The floor of a countertop food machine joins two upright frame plates and stands on four feet. x runs right from the centre, y back from the front, z up from the bench.

- Plates' inner faces: x = -132 and 140. Their M4 clearance holes: y = 50, 290, 480 at z = 35.
- Feet with M6 studs: x = -100 and 112, y = 125 and 455; tops at z = 23.
- A motor against the right plate fills y 196 to 256 from z = 32 up.
- A motor bracket takes M4 screws at x = 0, y = 48 and 92; a terminal block M3 at x = 63 and 97, y = 440; an earth screw M4 at (95, 485).
- A front panel, inner face at y = 1.5, hangs from M4 screws at x = -85 and 105, y = 22, its flange 8 mm below the base.
- Rear panel: y = 511.5.
- Load: 55 kg, loaded machine. Wash water must run out.
- 300 a year.

The base has to tie the plates, carry 55 kg to the feet and drain. I fold it from 2 mm stainless 304, laser-cut, which resists salt and vinegar and needs no tooling.

Side flanges 20 mm high lie against the plates and hold M4 clinch nuts, because 2 mm of sheet gives too little thread. A quarter of the weight, 135 N, acts 32 mm from a foot. If 100 mm of floor shares it, the stress is 135 x 32/(100 x 2²/6) = 65 MPa, well below yield.

The front edge turns up by 31 mm, against the panel's back, and stiffens the floor. The right flange is cut away from y = 192 to 260, which leaves 4 mm at each end of the motor. Four 8 mm drains lie at x = ±60. The panel hangs on two pressed-in standoffs, and clinch nuts take the bracket, terminals and earth.

CAD program (FreeCAD, mm):

```python
"""Base."""

import math

import FreeCAD as App
import Part
from FreeCAD import Vector


def polar(centre, radius, angle):
    return (centre[0] + radius * math.cos(math.radians(angle)), centre[1] + radius * math.sin(math.radians(angle)))


def grid(us, vs):
    return [(u, v) for u in us for v in vs]


HEAVY = 2
SHEET = 1.5
CLEAR = {3: 3.4, 4: 4.5, 5: 5.5, 6: 6.6}
CLINCH, STANDOFF = {3: 4.2, 4: 5.4}, {3: 4.2, 4: 7.1}  # holes for self-clinching nuts and standoffs
DEPTH = 520
LEFT = -132
RIGHT = 140
INSET = 7
BASE_Z = 23
REAR_Y = DEPTH - INSET
FEET = grid((-100, 112), (125, 455))
BASE_SCREWS = grid((50, 290, 480), (35,))
PANEL_POSTS = grid((-85, 105), (22,))
DRAINS, DRAIN_D = grid((-60, 60), (200, 400)), 8
CUTTER = (192, 197)
LEVER_L = 135
FOLLOWER_D = 19
CAM_D = 50
CAM_THROW = 11
FOLLOWER = polar(CUTTER, LEVER_L, -90)
CAM_GAP = 0.8  # play between cam and follower; CAM below is the (y, z) of the shaft of the motor against the right plate
CAM = polar(FOLLOWER, (FOLLOWER_D + CAM_D) / 2 - CAM_THROW + CAM_GAP, 0)
TABLE_BRACKET_SCREWS = grid((0,), (48, 92))
TERMINALS = (80, 440)
EARTH = (95, 485)
TERMINAL_SCREWS = grid((-17, 17), (0,))


def at_x(x):
    """Sketch in (y, z); its normal points to the right."""
    return App.Placement(Vector(x, 0, 0), App.Rotation(Vector(1, 1, 1), 120))


def at_y(y):
    """Sketch in (x, z); its normal points forward."""
    return App.Placement(Vector(0, y, 0), App.Rotation(Vector(1, 0, 0), 90))


def moved(points, by):
    return [(by[0] + u, by[1] + v) for u, v in points]


def outline(place, corners):
    """A polygon of (point, radius) corners, the first of them sharp."""
    edges = []
    at = corners[0][0]
    for (before, _), (point, r), (after, _) in zip(corners, corners[1:] + corners[:1], corners[2:] + corners[:2]):
        if r:
            u, v = (before - point).normalize(), (after - point).normalize()
            half = u.getAngle(v) / 2
            start, end = point + u * (r / math.tan(half)), point + v * (r / math.tan(half))
            middle = point + (u + v).normalize() * (r / math.sin(half) - r)
            edges.append(Part.LineSegment(at, start).toShape())
            edges.append(Part.Arc(start, middle, end).toShape())
            at = end
        else:
            edges.append(Part.LineSegment(at, point).toShape())
            at = point
    return Part.Face(Part.Wire(edges)).transformed(place.toMatrix())


def folded(place, line, t):
    """Section of a sheet bent at a radius of one thickness; the metal lies left of the line."""
    line = [Vector(u, v, 0) for u, v in line]
    ways = [(b - a).normalize() for a, b in zip(line, line[1:])]
    face, back = [], []
    for point, a, b in zip(line, ways[:1] + ways, ways + ways[-1:]):
        turn = a.cross(b).z
        far = point + Vector(-a.y - b.y, a.x + b.x, 0) * (t / (1 + a.dot(b)))
        near_r, far_r = (0, 0) if abs(turn) < 1e-6 else (2 * t, t) if turn > 0 else (t, 2 * t)
        face.append((point, near_r))
        back.append((far, far_r))
    return outline(place, face + back[::-1])


def side_flanges(z, t, y0, y1, reach):
    """Flanges that lie against both frame plates, on a sheet whose top is at z."""
    ends = [(LEFT, z + reach), (LEFT, z - t), (RIGHT, z - t), (RIGHT, z + reach)]
    return folded(at_y(y1), ends, t).extrude(Vector(0, y0 - y1, 0))


def flange_nut_holes(points, m, t):
    holes = []
    for y, z in points:
        holes.append(Part.makeCylinder(CLINCH[m] / 2, t, Vector(LEFT, y, z), Vector(1, 0, 0)))
        holes.append(Part.makeCylinder(CLINCH[m] / 2, t, Vector(RIGHT, y, z), Vector(-1, 0, 0)))
    return holes


def base_holes(points, d):
    return [Part.makeCylinder(d / 2, HEAVY, Vector(x, y, BASE_Z)) for x, y in points]


base = side_flanges(BASE_Z + HEAVY, HEAVY, 14, REAR_Y - 22, 18)
base = base.cut(Part.makeBox(2 * HEAVY + 6, 68, 30, Vector(RIGHT - 2 * HEAVY - 1, CAM[0] - 24, BASE_Z)))  # room for the cutter's motor
rear = Part.makeBox(RIGHT - LEFT - 4 * HEAVY, 19, HEAVY, Vector(LEFT + 2 * HEAVY, REAR_Y - 22, BASE_Z))
front = folded(at_x(-112), [(SHEET, 54), (SHEET, BASE_Z), (30, BASE_Z)], HEAVY).extrude(Vector(244, 0, 0))
base = base.fuse(rear).fuse(front).removeSplitter()

holes = flange_nut_holes(BASE_SCREWS, 4, HEAVY)
holes += base_holes(FEET, CLEAR[6])
holes += base_holes(DRAINS, DRAIN_D)
holes += base_holes(TABLE_BRACKET_SCREWS + [EARTH], CLINCH[4])
holes += base_holes(moved(TERMINAL_SCREWS, TERMINALS), CLINCH[3])
holes += base_holes(PANEL_POSTS, STANDOFF[4])

result = base.cut(Part.makeCompound(holes))
Part.show(result)
```
